Design the nut that clamps a dosing pump onto a GL45 reagent bottle and lets the pump swivel while the bottle stays closed. Heights count from the bottle's rim.

- **Bottle:** thread 45 × 4 mm, from 2 to 17 mm below the rim; the neck is free for 24 mm.
- **Pump:** a 1 mm washer lies on the rim, then a flange up to 3.5 mm, then a 0.5 mm PTFE slip ring. All are 41.8 mm across; the ring's bore is 39.8 mm. The nut presses on the ring. It is dropped over the pump's body from above, which is 39.7 mm across at most.
- **Casing:** it turns with the pump, starts 0.3 mm above the rim and leaves a space 49.8 mm across inside, up to a height of 7.5 mm.

It is tightened by hand to about 1.5 N m, often with gloves. It meets splashes of reagent and 121 °C in the autoclave. Yearly need: 8,000.

The nut stays outside the liquid, so PP will do: it bears the autoclave and most splashes. It is moulded on a core that unscrews from the thread.

A lip 2.5 mm thick, bored 40 mm, passes over the pump's body and bears on the outer 0.9 mm of the slip ring. At a friction coefficient as low as 0.1, 1.5 N m gives 1500 / (0.1 × 42.5 + 0.6) = 309 N of clamping. Shear in the lip is 309 / (π × 42.8 × 2.5) = 0.9 MPa. The thread's crests leave 42.3 mm, so the 41.8 mm flange can pass them.

The thread engages the bottle over 12 mm, three turns. The skirt ends 21 mm below the rim, 3 mm short of the end of the free neck, so the washer is squeezed before the skirt can land.

Above the rim the nut steps in to 48.8 mm and turns freely inside the casing. Twenty-four flutes give gloved fingers a hold and leave about 4 mm of wall outside the thread.

The part in build123d (millimetres):

```python
"""Bottle nut."""

from build123d import *

GL45 = 45
NUT_R, NUT_SKIRT, NUT_THREAD, NUT_FLUTES = 27.2, 21, 14, 24
FLANGE_TOP = 3.5
SLIP_T = 0.5
SUBTRACT = Mode.SUBTRACT
UP = (Align.CENTER, Align.CENTER, Align.MIN)


def outline(plane, *points):
    """A closed outline on a plane; a third number rounds that corner."""
    with BuildSketch(plane) as sketch:
        Polygon(*[p[:2] for p in points], align=None)
        for p in points:
            if len(p) == 3:
                fillet(sketch.vertices().sort_by_distance((*p[:2], 0))[0], p[2])
    return sketch.sketch


def turned(*points, mode=Mode.ADD):
    return revolve(outline(Plane.XZ, *points), Axis.Z, mode=mode)


shoulder = FLANGE_TOP + SLIP_T
with BuildPart() as nut:  # GL45 cap
    turned((GL45 / 2 + 0.4, -NUT_SKIRT), (NUT_R - 1.5, -NUT_SKIRT), (NUT_R, 2 - NUT_SKIRT), (NUT_R - 0.25, -0.3), (24.4, -0.3),
           (24.2, shoulder + 2.5, 1), (20, shoulder + 2.5), (20, shoulder), (21.4, shoulder, 0.2), (21.5, 0.5), (GL45 / 2, -1),
           (GL45 / 2, -NUT_THREAD))
    with Locations((0, 0, -NUT_SKIRT)), PolarLocations(NUT_R + 1.2, NUT_FLUTES, 180 / NUT_FLUTES):
        Cone(2, 2.3, NUT_SKIRT, align=UP, mode=SUBTRACT)

result = nut.part
```
